Two parallel shafts in a robot's hand, 110 mm apart, must turn at equal speed in opposite directions; the same gear sits on each. It passes 46 N m at peak, at up to about 1,500 rpm, and reverses constantly. The shaft seat measures 34.01 mm and has a seat for a 6 × 4 × 18 mm key. Measured from the inner bearing's ring, the outer bearing's ring begins at 38 mm, against a shoulder where the shaft steps down to 25 mm; this bearing is a sealed 6005. On one of the shafts, a lip seal for a 45 mm running surface sits from 4 to 12 mm. Room for teeth lies between 18 and 40 mm, within a 60 mm radius, and is filled with grease. The yearly need is 400.

Equal speed at 110 mm centres means a 110 mm pitch circle. Module 2.5 with 44 teeth gives that, and its 115 mm tip circle leaves 2.5 mm to the wall. The teeth are 17 mm wide, from 20 to 37 mm, clear of both sides of the room. At 46 N m the tooth force is 46 / 0.055 = 840 N, which bends a tooth to about 50 MPa.

The gear also does two other jobs. Its hub is 45 mm across and ground, so the lip seal runs on it directly. The hub's end keeps the inner bearing's ring in place without a separate sleeve. The outer bearing's ring is about 32 mm across, less than the gear's bore, so the shaft's shoulder stops it and not the gear.

The hub is pushed through the seal, and a 0.5 mm chamfer would leave an edge 44 mm across that can cut the lip or fold it back. So the hub begins with a smooth cone at 30° to the axis, 1.75 mm deep and 3 mm long, which ends 1 mm short of the seal. Its end is then 41.5 mm across, and still bears on the inner bearing's ring. At the other end, the gear stops with its teeth, 1 mm short of the outer bearing, and is 37 mm long. A nose that filled this gap would support nothing and turn flush against the bearing's seal.

The 33.98 mm bore is 0.03 mm under the shaft and is shrunk on. The fit carries the reversing torque without rattle, and the keyway only locks it.

16MnCr5 is turned, hobbed and broached while soft, then case-hardened and ground, for hard flanks over a tough core.

The part in build123d (millimetres):

```python
"""Side gear, along z. The inner bearing's ring, from which the brief measures, ends at z = 60."""

import math
from build123d import *

CUT = Mode.SUBTRACT
WAYS = {"+x": ((0, 1, 0), (1, 0, 0)), "-x": ((0, 1, 0), (-1, 0, 0)), "+y": ((0, 0, 1), (0, 1, 0)),
        "-y": ((1, 0, 0), (0, -1, 0)), "+z": ((1, 0, 0), (0, 0, 1)), "-z": ((1, 0, 0), (0, 0, -1))}


def facing(way, x=0, y=0, z=0):
    """A frame at a point, with its z the given way."""
    return Plane((x, y, z), *WAYS[way]).location


def polar(radius, angle, centre=(0, 0)):
    return centre[0] + radius * math.cos(math.radians(angle)), centre[1] + radius * math.sin(math.radians(angle))


SHRINK = 0.02  # a gear of the wrist's drives is ground this much under size and shrunk on
KEYS = {17: (5, 5, 3), 24: (8, 7, 4), 25: (8, 7, 4), 35: (10, 8, 5)}
LOW_KEY = (6, 4, 2.5)
B6007 = (35, 62, 14)
BACKLASH = 0.15
SIDE_MODULE = 2.5
SIDE_TEETH = 44
CROSS_BEARING_Y = 46
SIDE_FLOOR_Y = 78
SIDE_GEAR_END = 98  # the shaft's shoulder, where the outer bearing begins; the gear ends 1 short of it
SIDE_SEAL = (45, 65, 8)


def outline(points):
    """A face from its corners; a third number is the corner's radius."""
    ends = []
    for before, here, after in zip(points[-1:] + points[:-1], points, points[1:] + points[:1]):
        p = Vector(*here[:2])
        if len(here) < 3:
            ends.append((p, p))
            continue
        a, b = (Vector(*before[:2]) - p).normalized(), (Vector(*after[:2]) - p).normalized()
        half = math.acos(a.dot(b)) / 2
        run = here[2] / math.tan(half)
        ends.append((p + a * run, p + (a + b).normalized() * (here[2] / math.sin(half) - here[2]), p + b * run))
    return joined(ends)


def joined(ends):
    """A face from points and three-point arcs, with straight lines between them."""
    edges = []
    for here, after in zip(ends, ends[1:] + ends[:1]):
        if len(here) == 3:
            edges.append(Edge.make_three_point_arc(*here))
        if (after[0] - here[-1]).length > 1e-6:
            edges.append(Edge.make_line(here[-1], after[0]))
    face = Face(Wire(edges))
    return face if face.normal_at().Z > 0 else joined([part[::-1] for part in ends[::-1]])


def rect(u0, u1, v0, v1, radius=0):
    return outline([(u, v, radius) if radius else (u, v) for u, v in ((u0, v0), (u1, v0), (u1, v1), (u0, v1))])


def pad(sketch, axis, start, end, mode=Mode.ADD, at=Pos(), taper=0):
    """Extrudes a sketch along an axis. It is drawn in y, z for x; in x, z for y; in x, y for z."""
    plane, way = {"x": (facing("+x", x=start), (1, 0, 0)), "y": (facing("-y", y=start), (0, 1, 0)), "z": (Pos(0, 0, start), (0, 0, 1))}[axis]
    extrude(sketch.moved(at * plane), abs(end - start), dir=Vector(*toward(at, *way)) * math.copysign(1, end - start), taper=taper, mode=mode)


def spin(profile, mode=Mode.ADD, at=Pos()):
    """Revolves corners (radius, z) about the z of a frame."""
    revolve(outline(profile).moved(at * facing("-y")), Axis(at.position, toward(at)), mode=mode)


def stepped(outside, inside=(), lead=0.5):
    """A turned profile from (diameter, from, to) steps, with lead-in chamfers at the ends."""
    def side(steps, way):
        points = [(d / 2, z) for d, *ends in steps for z in ends]
        (r0, z0), (r1, z1) = points[0], points[-1]
        first = [(r0 + way * lead, z0), (r0, z0 + lead)] if r0 and lead else points[:1]
        last = [(r1, z1 - lead), (r1 + way * lead, z1)] if r1 and lead else points[-1:]
        return first + points[1:-1] + last
    return side(outside, -1) + side(inside or [(0, outside[0][1], outside[-1][2])], 1)[::-1]


def tooth_angle(module, teeth, radius):
    """Half the angle of a 20 degree involute tooth at a radius."""
    involute = lambda a: math.tan(a) - a
    base = module * teeth / 2 * math.cos(math.radians(20))
    return math.degrees((math.pi / 2 - BACKLASH / module) / teeth + involute(math.radians(20)) - involute(math.acos(min(base / radius, 1))))


def cut_teeth(module, teeth, start, end):
    """Cuts the gaps of a spur gear; a tooth lies on +x."""
    pitch = module * teeth / 2
    root, tip = pitch - 1.25 * module, pitch + 1.15 * module
    foot = max(root, pitch * math.cos(math.radians(20)))
    on = lambda r, side: Vector(*polar(r, 180 / teeth + side * (180 / teeth - tooth_angle(module, teeth, r))))
    gap = joined([[on(root, -1)] * 2, [on(r, -1) for r in (foot, pitch, tip)], [on(r, 1) for r in (tip, pitch, foot)], [on(root, 1)] * 2])
    extrude([gap.moved(Pos(0, 0, start) * Rot(0, 0, 360 * k / teeth)) for k in range(teeth)], end - start, dir=(0, 0, 1), mode=CUT)


def key_sizes(d):
    return KEYS.get(d, LOW_KEY)


def keyway_sizes(d):
    """The width of a hub's keyway, and its top from the axis."""
    width, height, seat = key_sizes(d)
    return width, d / 2 + height - seat + 0.2


def keyway(d, start, end):
    width, top = keyway_sizes(d)
    pad(rect(0, top, -width / 2, width / 2), "z", start, end, CUT)


def toward(frame, x=0, y=0, z=1):
    return list((frame * Pos(x, y, z)).position - frame.position)


CROSS_KEY = (B6007[0] - 1, SIDE_FLOOR_Y + 6)
SIDE_BAND, SIDE_HUB = (SIDE_FLOOR_Y + 2, SIDE_GEAR_END - 1), CROSS_BEARING_Y + B6007[2]
SIDE_LEAD = (1.75, 3)  # across and along: the hub's 30 degree cone for the lip seal

with BuildPart() as gear:
    spin(stepped([(SIDE_SEAL[0], SIDE_HUB, SIDE_BAND[0]), (SIDE_MODULE * (SIDE_TEETH + 2), *SIDE_BAND)],
                 [(CROSS_KEY[0] - SHRINK, SIDE_HUB, SIDE_BAND[1])]))
    (across, along), r = SIDE_LEAD, SIDE_SEAL[0] / 2
    spin([(r - across, SIDE_HUB), (r + across, SIDE_HUB), (r + across, SIDE_HUB + 2 * along)], CUT)
    cut_teeth(SIDE_MODULE, SIDE_TEETH, *SIDE_BAND)
    keyway(CROSS_KEY[0], SIDE_HUB, SIDE_BAND[1])

result = gear.part
```
